After tightening an outdoor cable clamp, the installer pushes a cover over its nut by hand, and must be able to pull it off again without a tool. The nut's hex is 22.2 mm across flats, 25.2 mm over its trimmed corners and 20 mm high, and stands on a round collar of 28 mm diameter. The end of a 12.7 mm bolt comes through and can reach 25.2 mm above the collar. The cover has to keep rain off the thread from -30 to 90 °C and stay on by its own grip. 20,000 are needed each year.

Grip without a clip or thread means stretch, so the cover is a soft TPE cup, injection moulded. Its bore is 23.2 mm at the mouth, and the hex stretches it there by about 5 % round its girth.

The outside is 27 mm across before fitting, so the rim sits on the 28 mm collar; stretched over the hex's corners, it overhangs by less than 0.5 mm. The side is 27.5 mm high. Less the 1.9 mm wall, that leaves 25.6 mm inside, just over the bolt's highest reach, and a low cone adds 3 mm more at the centre, where the bolt's end is. The cone also sheds water.

The wall is close to 1.9 mm all over, which suits moulding. The bore has 1° of draft and the outside 0.5°, so the cup comes off its core and out of a polished cavity. The shoulder is rounded at 0.5 mm.

CAD program (OpenSCAD, mm):

```openscad
// Cap. A soft cover that stretches over the corners of a hex.

$fn = 96;

CAP_D = 27;
CAP_H = 27.5;
CAP_CONE = 3;
CAP_EDGE = 0.5;
CAP_WALL = 1.9;
CAP_DRAFT = 0.5;
CAP_BORE_DRAFT = 1;
eps = 0.01;

function lean(z, draft) = z * tan(draft);

// The outside of a cap; with wall, its bore. It starts at z = -below.
module cap_form(height, wall = 0, draft = CAP_DRAFT, below = 0) {
    r = CAP_D / 2 - wall;
    h = height - wall;
    top_r = r - lean(h, draft);

    rotate_extrude()
        intersection() {
            // The sides run on past the clip, so only the top edge is rounded.
            offset(r = CAP_EDGE) offset(delta = -CAP_EDGE)
                polygon([
                    [-top_r, -h],
                    [r + lean(h, draft), -h],
                    [top_r, h],
                    [-top_r, h + 2 * CAP_CONE]
                ]);
            translate([0, -below])
                square([2 * r, h + 2 * CAP_CONE + below]);
        }
}

height = CAP_H;

difference() {
    cap_form(height);
    cap_form(height, CAP_WALL, CAP_BORE_DRAFT, below = eps);
}
```
